Inside a micro servo's gearbox, a plate carries the rear of the output gear and limits its travel; heights run forward from the plate's rear face, and x from the case centre. It rests at height 0 on a lip (round ends centred at x ±5.5, 5.0 mm radius inside and 5.35 outside), is clamped at 1.0 by a cover with a 5.38 mm radius recess, and must be located sideways. The gear's 2.48 mm hub turns at x 5.6 with a 3.9 mm thrust shoulder at 1.03, and its 1.5 mm dowel, 2.9 mm from that axis and pointing to +x at mid-travel, must swing 90° each way and stop before 100°, where a stall presses the hub with 560 N. A 3.5 mm pinion passes through at x -0.25, and its 9.6 mm wheel turns 0.2 mm behind the plate; another pinion, on the hub's axis, has a 1.9 mm end 0.03 mm behind the plate, from which its teeth slope back to their full 3.2 mm across at 0.17 mm behind it; 1,500 are needed yearly, greased.

A hard hub turning under load and a 560 N push at the stop ask for a strong bearing metal. I mill the plate from hard-rolled phosphor bronze strip, with bore, pilots and outline in one set-up.

The bore is 2.5 mm, and the stop slot is 1.65 mm wide. Its ends are centred at 98°, so the dowel meets them at about 99.5°. Between bore and slot stand two legs 0.825 mm wide and 1 mm thick. At the stop they see 560 / (2 × 0.81) = 350 MPa, below a yield near 450. A wider slot would thin them.

Two pilots of 4.97 mm radius drop 0.5 mm into the lip. They exist only beyond x -5.5 and 7.8, because a full rim would hit the wheel behind. A window of 3.9 mm end radius lets the pinion through, with 0.3 mm to spare on the side of the bore. Outer edges are chamfered 0.3 mm to ease the plate into its seat.

The model, in build123d:

```python
"""Bearing plate."""

import math
from build123d import *

WIDTH = 23
THICK = 12
ROOM_X = (WIDTH - THICK) / 2  # centres of the round ends of plate, pilots and lip
ROOM_R = 5
LIP_R = 5.35
LIP_PLAY = 0.03
REBATE_R = LIP_R + LIP_PLAY
LEAD_IN, CHAMFER, MOUTH = 0.1, 0.15, 0.3  # chamfers, each as large as its wall allows
OUTPUT_X = 5.6
PLATE_T = 1
SLIP = 0.02
PLATE_R, PLATE_BORE = REBATE_R - SLIP, 2.5  # the wall between bore and stop slot bears the hub when the pin is at its stop
PILOT_R, PILOT_H, PILOT_FROM, PILOT_TO = ROOM_R - LIP_PLAY, 0.5, -5.5, 7.8  # its two ends drop into the lip
WINDOW_R, WINDOW_X = 3.9, -2.1
STOP_PIN_R = 2.9
STOP_SLOT_W, STOP_END_ANGLE = 1.65, 98
DOWN = (Align.CENTER, Align.CENTER, Align.MAX)
OVER = (180, 0, 0)


def polar(r, degrees, x=0):
    return x + r * math.cos(math.radians(degrees)), r * math.sin(math.radians(degrees))


def racetrack(r):
    with BuildSketch() as s:
        SlotCenterToCenter(2 * ROOM_X, 2 * r)
    return s.sketch


def stop_slot():
    with BuildSketch() as s:
        SlotArc(Edge.make_three_point_arc(*[polar(STOP_PIN_R, a, OUTPUT_X) for a in (-STOP_END_ANGLE, 0, STOP_END_ANGLE)]), STOP_SLOT_W)
    return s.sketch


def plate_window():
    with BuildSketch() as s:
        with Locations(((WINDOW_X - ROOM_X) / 2, 0)):
            SlotCenterToCenter(WINDOW_X + ROOM_X, 2 * WINDOW_R)
    return s.sketch


def mouth(d, size):
    """The 45 degree lead-in of a bore that goes down from the origin."""
    with BuildPart() as p:
        Cone(d / 2 - LEAD_IN, d / 2 + size, size + LEAD_IN, align=DOWN)
    return p.part


with BuildPart() as p:
    extrude(racetrack(PLATE_R), PLATE_T)
    extrude(racetrack(PILOT_R), -PILOT_H)
    chamfer(p.edges().group_by(Axis.Z)[0] + p.edges().group_by(Axis.Z)[-1], MOUTH)
    with Locations(((PILOT_FROM + PILOT_TO) / 2, 0)):
        Box(PILOT_TO - PILOT_FROM, THICK, PILOT_H, align=DOWN, mode=Mode.SUBTRACT)
    with Locations((OUTPUT_X, 0, PLATE_T)):
        Hole(PLATE_BORE / 2)
        add(mouth(PLATE_BORE, LEAD_IN), mode=Mode.SUBTRACT)
    # the rear countersink clears the tooth ends of the pinion behind the bore
    with Locations(Location((OUTPUT_X, 0, 0), OVER)):
        add(mouth(PLATE_BORE, CHAMFER), mode=Mode.SUBTRACT)
    extrude(stop_slot(), PLATE_T, both=True, mode=Mode.SUBTRACT)
    extrude(plate_window(), PLATE_T, both=True, mode=Mode.SUBTRACT)

result = p.part
```
